A lock's key turns a brass core, and the core has to pull a sprung catch down. Design the piece between them. Measure from the core's end face.

The core has a slot 5.1 mm wide and 1.2 mm high, open to this face. A 1 mm hardened disc with a clearance slot, 6.5 mm long over its round ends and 1.3 mm high, must be held against the face by your part. The catch's axis lies at 6.6 mm, square to the core's, and its recess has a back wall there that your part must not touch.

At rest, the recess's lower wall is 1.3 mm below the core's axis and should be free to rise 0.5 mm. A quarter turn must push it down more than 2.0 mm. The surrounding room has a 4.2 mm radius.

The spring resists with 11 to 21 N. Forced against its stops, the part sees 1 N m. It runs lightly greased; quantity 100,000 a year.

A flat strip does this by standing on edge. I blank it from 1.2 mm C45 and harden it, since its edge rubs and its tang carries the full torque.

Flat, it reaches 0.6 mm below the axis, so the recess wall has 0.7 mm to rise. On edge, its 7.4 mm width reaches 3.7 mm: 3.7 - 1.3 = 2.4 mm of travel. Its corners swing at 3.75 mm, inside the 4.2 mm room.

The wide part is 5.3 mm long. Starting behind the disc at 1 mm, it ends at 6.3 mm, 0.3 mm short of the back wall.

The tang is 5.18 mm wide, a 0.08 mm press in the slot, and 4 mm long: 1 mm through the disc and 3 mm in the core. Its end tapers to start the press. The shoulders, 1.1 mm on each side, reach 0.45 mm past the ends of the disc's slot and clamp the disc against the core.

The part in FreeCAD (millimetres):

```python
"""Blade. The shoulders are at y = 0, 1 mm from the core's end face, and the tang runs toward -y; the core's axis is at z = 0.6."""

import FreeCAD as App
import Part
from FreeCAD import Vector

KEYWAY = 5.1
BLADE_W, BLADE_T, BLADE_L, TANG_W, TANG_L = 7.4, 1.2, 5.3, KEYWAY + 0.08, 4


def blade_outline():
    side = [(TANG_W / 2 - 0.3, -TANG_L), (TANG_W / 2, -TANG_L + 0.8), (TANG_W / 2, 0), (BLADE_W / 2, 0), (BLADE_W / 2, BLADE_L)]
    return side + [(-x, y) for x, y in reversed(side)]


points = [Vector(x, y, 0) for x, y in blade_outline()]
outline = Part.makePolygon(points + points[:1])
result = Part.Face(outline).extrude(Vector(0, 0, BLADE_T))
Part.show(result)
```
